Each of 300 palletizing robots a year turns at the waist through a motor pinion of 26 teeth, module 2.5 and 20°, which drives this wheel on a hollow reducer's input shaft, 180 mm from the pinion's axis. From the shaft's end face, the datum, a pilot of 123.96 mm rises 4 mm, six M8 threads lie on a 150 mm circle, the pinion's teeth span 0 to 30 mm, and a ball bearing of 120 x 150 x 16 that steadies the shaft sits at 48 to 64 mm. A fixed tube of 100 mm passes through the middle, bosses hang down to 36 mm beyond a radius of 100 mm, and the wheel runs in grease at up to 600 rpm with peaks of 345 N m in both directions.

Centre distance and module fix the count: 2 x 180 / 2.5 − 26 = 118 teeth, a step of 4.5 to 1. The peak puts 345 / 0.1475 = 2.3 kN on the teeth. They are 30 mm wide, the pinion's full width, and stay 6 mm under the bosses.

I turn the blank from 16MnCr5, hob the teeth and case-harden them. The flanks are then hard against wear, while the core stays tough for reversals. Hardening warps the wheel by more than its fits allow, so I then grind the flanks, underside, recess, journal and shoulder to size.

Wheel and bearing journal are one piece, so the teeth run true to the bearing. A neck of 128 mm rises to 48 mm and gives the inner ring a 4 mm shoulder; the journal above it is a light press fit. The 106 mm bore clears the fixed tube by 3 mm a side. Underneath, a 124 mm recess 5 mm deep drops over the pilot without touching its top, and six 9 mm holes take the screws.

The part in FreeCAD (millimetres):

```python
"""Waist gear."""

import math
import FreeCAD as App
import Part
from FreeCAD import Vector


def polar(r, degrees, z=0):
    return Vector(r * math.cos(math.radians(degrees)), r * math.sin(math.radians(degrees)), z)


def circle_of(d, count, start=0.0):
    return [polar(d / 2, start + 360 * k / count) for k in range(count)]


TIGHT = 0.03  # twice the interference of the bearing's inner ring on its journal
CLEAR = {3: 3.4, 4: 4.5, 5: 5.5, 6: 6.6, 8: 9, 10: 11, 12: 13.5, 16: 17.5, 20: 22}
WAIST_MODULE = 2.5
WAIST_GEAR_Z = 118
WAIST_GEAR_Y, WAIST_GEAR_W, WAIST_GEAR_BOLTS = 42, 30, circle_of(150, 6)
WAIST_GEAR_PILOT, WAIST_GEAR_BORE, WAIST_GEAR_BEARING = 124, 106, (120, 150, 16)
GEAR_ROOM_H = 90


def half_section(corners):
    """The half section (r, z) of a round shape about the z axis."""
    points = [Vector(r, 0, z) for r, z in corners]
    return Part.Face(Part.makePolygon(points + points[:1]))


def broken(corners, size=0.5):
    """A half section (r, z), counter-clockwise, with its outside corners chamfered; (r, z, c) has a chamfer of its own."""
    out = []
    for a, b, c in zip(corners[-1:] + corners[:-1], corners, corners[1:] + corners[:1]):
        back = Vector(a[0] - b[0], a[1] - b[1], 0).normalize()
        on = Vector(c[0] - b[0], c[1] - b[1], 0).normalize()
        cut = b[2] if len(b) > 2 else size
        if b[0] > 0 and cut and back.cross(on).z < -0.9:
            out += [(b[0] + cut * way.x, b[1] + cut * way.y) for way in (back, on)]
        else:
            out.append(b[:2])
    return out


def holes(z, points, d, depth):
    return [Part.makeCylinder(d / 2, depth, Vector(p.x, p.y, z - depth)) for p in points]


def gear_outline(module, teeth, z, backlash=0.1):
    """Involute teeth of 20 degrees, the first on the x axis."""
    pitch, angle = module * teeth / 2, math.radians(20)
    base, root, tip = pitch * math.cos(angle), pitch - 1.25 * module, pitch + module

    def half(r):
        a = math.acos(min(base / r, 1))
        return math.degrees((math.pi * module / 2 - backlash) / (2 * pitch) + math.tan(angle) - angle - math.tan(a) + a)

    start = max(base, root + 0.3 * module)
    flank = [(r, half(r)) for r in (start, (start + tip) / 2, tip)]
    foot = (root, half(start) + math.degrees(0.22 * module / root))
    edges = []
    for k in range(teeth):
        up, down = [[polar(r, 360 * k / teeth + s * a, z) for r, a in [foot, *flank]] for s in (-1, 1)]
        following = polar(root, 360 * (k + 1) / teeth - foot[1], z)
        edges += [
            Part.LineSegment(up[0], up[1]).toShape(),
            Part.Arc(up[1], up[2], up[3]).toShape(),
            Part.LineSegment(up[3], down[3]).toShape(),
            Part.Arc(down[3], down[2], down[1]).toShape(),
            Part.LineSegment(down[1], down[0]).toShape(),
            Part.LineSegment(down[0], following).toShape(),
        ]
    return Part.Wire(edges)


def gear(module, teeth, width, blank):
    """Its teeth stand on z = 0."""
    wheel = half_section(blank).revolve(Vector(0, 0, 0), Vector(0, 0, 1), 360)
    # the gaps reach 1 mm past both ends of the teeth
    rim = Part.Wire([Part.makeCircle(module * (teeth / 2 + 3), Vector(0, 0, -1))])
    gaps = Part.makeFace([rim, gear_outline(module, teeth, -1)], "Part::FaceMakerBullseye")
    return wheel.cut(gaps.extrude(Vector(0, 0, width + 2)))


def waist_gear_blank():
    """The half section of the blank, one module larger in radius than the tips of the teeth."""
    shoulder, bore = GEAR_ROOM_H - WAIST_GEAR_Y, WAIST_GEAR_BORE / 2
    hub = (WAIST_GEAR_BEARING[0] + TIGHT / 2) / 2
    rim = WAIST_MODULE * (WAIST_GEAR_Z / 2 + 2)
    top = shoulder + WAIST_GEAR_BEARING[2]
    return broken([
        (bore, 5),
        (WAIST_GEAR_PILOT / 2, 5),
        (WAIST_GEAR_PILOT / 2, 0),
        (rim, 0, 0),
        (rim, WAIST_GEAR_W, 0),
        (hub + 4, WAIST_GEAR_W),
        (hub + 4, shoulder),
        (hub, shoulder),
        (hub, top),
        (bore, top),
    ])


wheel = gear(WAIST_MODULE, WAIST_GEAR_Z, WAIST_GEAR_W, waist_gear_blank())
wheel = wheel.cut(holes(WAIST_GEAR_W, WAIST_GEAR_BOLTS, CLEAR[8], WAIST_GEAR_W))

result = wheel
Part.show(result)
```
